This is the spine of a screwdriving head; 200 a year. Coordinates: y from its middle, z up from the foot of the ball screw's lower support.

- Behind: the carriage, with M4 screws at y ±34, z 17 and 124, and 4 mm dowels at y 0, z 18.5 and 122.5.
- In front: a 15 mm wide rail, 190 long, centred on y 23, z 97, with M3 screws every 40. Ball screw at y -15, 18 ahead. Its supports have M4 screws at y -28.5 and -1.5, z 4 and 152.5, and 4 mm dowels at y -21 and -9, z 4, and y -28.5 and -1.5, z 160.5.
- On top, at z 193: the motor's plate, with M4 at y -29, 17 and 34, dowels at y -1 and 25.5.
- Sides: sheets at y ±45.8, M3 at z 78 and 185.
- Home switch: M3 at y -39.7, z 174 and 180.5.

The screw pushes with 680 N at peak. A feeder passes at z -78.

Rail and ball screw must be parallel, or the slide binds near its ends. So one plate carries both, and the rail's shoulder and the supports' dowel holes are cut in the same set-up. The shoulder is a 2 x 2 mm edge along the rail's inner side; the fitter pushes the rail against it and needs no gauge.

I mill the plate from 6061, 8 mm thick. That leaves room for M3 and M4 threads and 4 mm dowels in its edges. The screw's peak push, 22 mm in front of the plate's middle, bends it with 680 x 22 = 15 N m. Across the upper support's holes about 82 mm of width remain, so the stress is 14,960 / (82 x 8² / 6) = 17 MPa.

The support's screws come through from behind, so their holes are plain. The dowels are tight in this plate for supports and top plate, and a sliding fit for the carriage's. A 6.5 mm hole passes the switch's lead. The plate reaches down to z -34.

CAD program (build123d, mm):

```python
"""Z back plate. The rail's shoulder and the dowel holes of both supports are cut in one set-up."""

from build123d import *

PITCH = {3: 0.5, 4: 0.7, 5: 0.8, 6: 1, 8: 1.25}
TAP_DRILL = {3: 2.5, 4: 3.3, 5: 4.2, 6: 5, 8: 6.8}
CLEAR = {3: 3.4, 4: 4.5, 5: 5.5, 6: 6.6, 8: 9}
PRESS, SLIP = 0.02, 0.02  # a dowel's hole is so much smaller in one piece, and larger in the other
DOWEL, DOWEL_L = 4, 14  # the small dowel, which locates guideways, bearing supports, driver and nozzle


def grid(first, second):
    return [(a, b) for a in first for b in second]


def both(size, middle=0):
    return (middle - size, middle + size)


def row(count, pitch, middle=0):
    return [middle + (k - (count - 1) / 2) * pitch for k in range(count)]


FOOT_H = 20
SHOULDER = 2  # width and height of the edge that a rail lies against
BUSH_HOLE = 6.5
FLAG_L = 45
SENSOR_HOLES = (18, 24.5)
SENSOR_REACH = 5
RAILS = {9: (9, 6.5, 20, 10, 2, 20, 39.9, 29.9, 16, 15, 3), 12: (12, 8, 25, 13, 3, 27, 34.7, 21.7, 15, 20, 3.5), 15: (15, 10, 40, 16, 4, 32, 42.1, 26.7, 20, 25, 4)}


def rail_holes(size, length, middle=0):
    pitch = RAILS[size][2]
    return row(int((length - 10) // pitch) + 1, pitch, middle)


COLUMN_H = 450
BEAM_H = 95
BEAM_Z = FOOT_H + COLUMN_H - BEAM_H / 2
CARRIAGE_SCREWS = grid(both(34), both(53.5))
CARRIAGE_DOWELS = grid([0], both(52))
HEAD_Z = 352
HEAD_HALF = 47
HEAD_T = 1.2
BACK_T, BACK_HALF, BACK_H, BACK_LOW = 8, HEAD_HALF - HEAD_T, 193, -34  # only the back plate's foot stands out
HEAD_SCREWS = [(4, 78), (4, 185)]
TOP_SCREWS = grid([4], (-29, 17, 34))
TOP_DOWELS = grid([4], (-1, 25.5))
Z_STROKE, Z_POSE = 100, 56
Z_RAIL_L, Z_RAIL_Y, Z_RAIL_MID = 190, 23, 97
SCREW_AT = (-18, -15)
LOWER_SCREWS, UPPER_SCREWS = (grid(both(13.5, SCREW_AT[1]), [z]) for z in (4, 152.5))
LOWER_DOWELS, UPPER_DOWELS = grid(both(6, SCREW_AT[1]), [4]), grid(both(13.5, SCREW_AT[1]), [160.5])
Z_SENSOR_Y, Z_FLAG_Z = -39.7, 72
Z_SENSOR_Z = Z_FLAG_Z + FLAG_L + Z_STROKE - Z_POSE - SENSOR_REACH
Z_SENSOR_WAY = (-20, 181)
ADD, CUT = Mode.ADD, Mode.SUBTRACT
HIGH = (Align.CENTER, Align.CENTER, Align.MAX)


def top(z, points):
    return [Pos(x, y, z) for x, y in points]


def front(x, points):
    return [Pos(x, y, z) * Rot(0, -90, 0) for y, z in points]


def back(x, points):
    return [Pos(x, y, z) * Rot(0, 90, 0) for y, z in points]


def right(y, points):
    return [Pos(x, y, z) * Rot(90, 0, 0) for x, z in points]


def left(y, points):
    return [Pos(x, y, z) * Rot(-90, 0, 0) for x, z in points]


def block(x, y, z, mode=ADD):
    with Locations((sum(x) / 2, sum(y) / 2, sum(z) / 2)):
        Box(*(abs(b - a) for a, b in (x, y, z)), mode=mode)


def drilled(places, d, depth):
    with Locations(*places):
        Cylinder(d / 2, depth, align=HIGH, mode=CUT)


def clearance(places, m, depth):
    drilled(places, CLEAR[m], depth)


def tapped(places, m, depth, blind=True):
    drilled(places, m, depth)
    if blind:
        drilled(places, TAP_DRILL[m], depth + 3 * PITCH[m])


def reamed(places, d, depth):
    """A blind seat, with room under the reamer's end."""
    drilled(places, d, depth)
    drilled(places, round(d - 0.2, 1), depth + 1)


def on_back_plate(points):
    """From the X carriage's (along, across) to the back plate's (y, z)."""
    return [(-along, BEAM_Z - HEAD_Z + across) for along, across in points]


Z_SENSOR_SCREWS = [(Z_SENSOR_Y, Z_SENSOR_Z + s) for s in SENSOR_HOLES]

edge = Z_RAIL_Y - RAILS[15][0] / 2
with BuildPart() as plate:
    block((0, BACK_T), both(BACK_HALF), (BACK_LOW, BACK_H))
    block((-SHOULDER, 0), (edge - SHOULDER, edge), both(Z_RAIL_L / 2, Z_RAIL_MID))
    tapped(front(0, grid([Z_RAIL_Y], rail_holes(15, Z_RAIL_L, Z_RAIL_MID)) + Z_SENSOR_SCREWS), 3, BACK_T, False)
    tapped(front(0, on_back_plate(CARRIAGE_SCREWS)), 4, BACK_T, False)
    drilled(front(0, on_back_plate(CARRIAGE_DOWELS)), DOWEL + SLIP, BACK_T)
    drilled(front(0, LOWER_DOWELS + UPPER_DOWELS), DOWEL - PRESS, BACK_T)
    drilled(front(0, [Z_SENSOR_WAY]), BUSH_HOLE, BACK_T)
    clearance(back(BACK_T, LOWER_SCREWS + UPPER_SCREWS), 4, BACK_T)
    tapped(right(-BACK_HALF, HEAD_SCREWS) + left(BACK_HALF, HEAD_SCREWS), 3, 6)
    tapped(top(BACK_H, TOP_SCREWS), 4, 10)
    reamed(top(BACK_H, TOP_DOWELS), DOWEL - PRESS, DOWEL_L / 2)

result = plate.part
```
